A cart's left side panel is a large ABS skin, 3 mm thick, that would drum and give when touched. This piece stiffens it at a height of 300 mm and rests it on three steel posts.

- The posts' outer faces are 207.5 mm from the cart's middle plane. Their centres are at 0, 300 and 570 mm from the front post.
- The panel's outer face is 280 mm from the middle plane at its fullest, 225 mm behind the front post and 400 mm above the floor. It curves with a radius of 6 m along the cart and 9 m upright.
- A magnet, 12 mm across and 6 mm thick, holds at each post. Two screws from below lock the panel's feet; once they are out, the panel must come away by hand.
- Someone may lean on the panel with 100 N between two posts.
- The outside of the panel must show no fixings.
- 20 a year.

Nothing may show outside, so the rib is bonded. I make it of ABS like the panel, so that both take the same adhesive and grow alike with heat.

It is milled from plate, 16 mm thick and 588 mm long. The outer edge follows the panel's 6 m curve, with 0.05 mm for the glue. Over 16 mm of height the 9 m curve does not matter.

Behind the panel runs a spine about 14 mm deep. 100 N in the middle of the 300 mm bay gives 7.5 N m; on 16 x 14² / 6 = 523 mm³ that is 14 MPa, without the panel's help.

Three legs, 18 mm wide, reach to 1.5 mm from the posts. Each has a 12.1 mm pocket, from which the magnet stands 1.5 mm proud, so that only the magnets touch. The panel leans 0.6° here, so the pockets are sunk at that angle to meet the posts squarely. The inside corners have 12 mm radii.

The part in build123d (millimetres):

```python
"""Panel rib lower left. Its origin lies on the panel's outer face, 225 mm behind the front post and 300 mm above the floor;
x points into the cart and square to the panel, y to the cart's rear, z up along the panel."""

import math
from functools import cache
from build123d import *

SHEET = 3
BELLY = 400                                              # height of the cabinet's fullest section
SIDE_X, SIDE_Y, SIDE_PLAN_R, SIDE_UP_R = 280, 110, 6000, 9000
POST = 25
POST_X = 195
POST_YS = (-115, 185, 455)
POST_OUT = POST_X + POST / 2
RIB_ZS, RIB_T, RIB_DEEP, RIB_LEG, MAGNET_D, MAGNET_T, MAGNET_PROUD = {"lower": 300, "upper": 906}, 16, 14, 18, 12, 6, 1.5
ADD, CUT, COMMON = Mode.ADD, Mode.SUBTRACT, Mode.INTERSECT
HERE, MIDDLE = Location(), [(0, 0)]


def facing(origin, normal, across):
    """A face's frame: z out of the face, x along "across"."""
    return Location(Plane(origin, x_dir=across, z_dir=normal))


def cos(degrees):
    return math.cos(math.radians(degrees))


def outline(*points):
    """A sketch through points (x, y); a third size rounds that corner, or chamfers it if negative."""
    with BuildSketch() as sketch:
        Polygon(*[p[:2] for p in points], align=None)
        for x, y, size in (p for p in points if len(p) == 3):
            corner = sketch.vertices().sort_by_distance((x, y, 0))[0]
            fillet(corner, size) if size > 0 else chamfer(corner, -size)
    return sketch.sketch


def prism(sketch, z0, z1, on=HERE, mode=ADD):
    extrude(on * Pos(0, 0, min(z0, z1)) * sketch, abs(z1 - z0), dir=Plane(on).z_dir, mode=mode)


def rod(d, z0, z1, spots=MIDDLE, on=HERE, mode=ADD):
    with Locations(*[on * Pos(x, y, (z0 + z1) / 2) for x, y in spots]):
        Cylinder(d / 2, abs(z1 - z0), mode=mode)


def hole(d, z0, z1, spots=MIDDLE, on=HERE):
    rod(d, z0, z1, spots, on, CUT)


GLUE = 0.05                                              # bond line behind the panel


def rib_lean(level):
    return math.degrees(math.asin((RIB_ZS[level] - BELLY) / SIDE_UP_R))


def rib_frame(side, level):
    """On a side panel's outer face and square to it."""
    return Pos(side * (SIDE_X - SIDE_UP_R), SIDE_Y, BELLY) * Rot(0, -side * rib_lean(level), 0) * Pos(side * SIDE_UP_R, 0, 0)


def rib_reach(level):
    return round(SIDE_UP_R - (POST_OUT + MAGNET_PROUD - SIDE_X + SIDE_UP_R) / cos(rib_lean(level)), 1)


def magnet_seats(side, level):
    z = (rib_frame(side, level) * Pos(-side * rib_reach(level), 0, 0)).position.Z
    return [facing((side * POST_OUT, y, z), (side, 0, 0), (0, 1, 0)) for y in POST_YS]


@cache
def make_panel_rib(side, level):
    """Bonded across a side panel; the magnets in its three legs hold on the posts."""
    edges = [y - SIDE_Y + half for y in POST_YS for half in (-RIB_LEG / 2, RIB_LEG / 2)]
    foot, back = -side * rib_reach(level), lambda y: -side * round(SHEET + RIB_DEEP + y ** 2 / (2 * SIDE_PLAN_R))
    bays = [corner for a, b in (edges[1:3], edges[3:5]) for corner in ((foot, a), (back(a), a, 12), (back(b), b, 12), (foot, b))]
    with BuildPart() as part:
        prism(outline((0, edges[0]), (foot, edges[0]), *bays, (foot, edges[-1]), (0, edges[-1])), -RIB_T / 2, RIB_T / 2)
        rod(2 * (SIDE_PLAN_R - SHEET - GLUE), -RIB_T, RIB_T, on=Pos(-side * SIDE_PLAN_R, 0, 0) * Rot(0, 0, 90), mode=COMMON)
        for seat in magnet_seats(side, level):
            hole(MAGNET_D + 0.1, 0, MAGNET_T, on=rib_frame(side, level).inverse() * seat)
    return part.part


result = make_panel_rib(-1, 'lower')
```
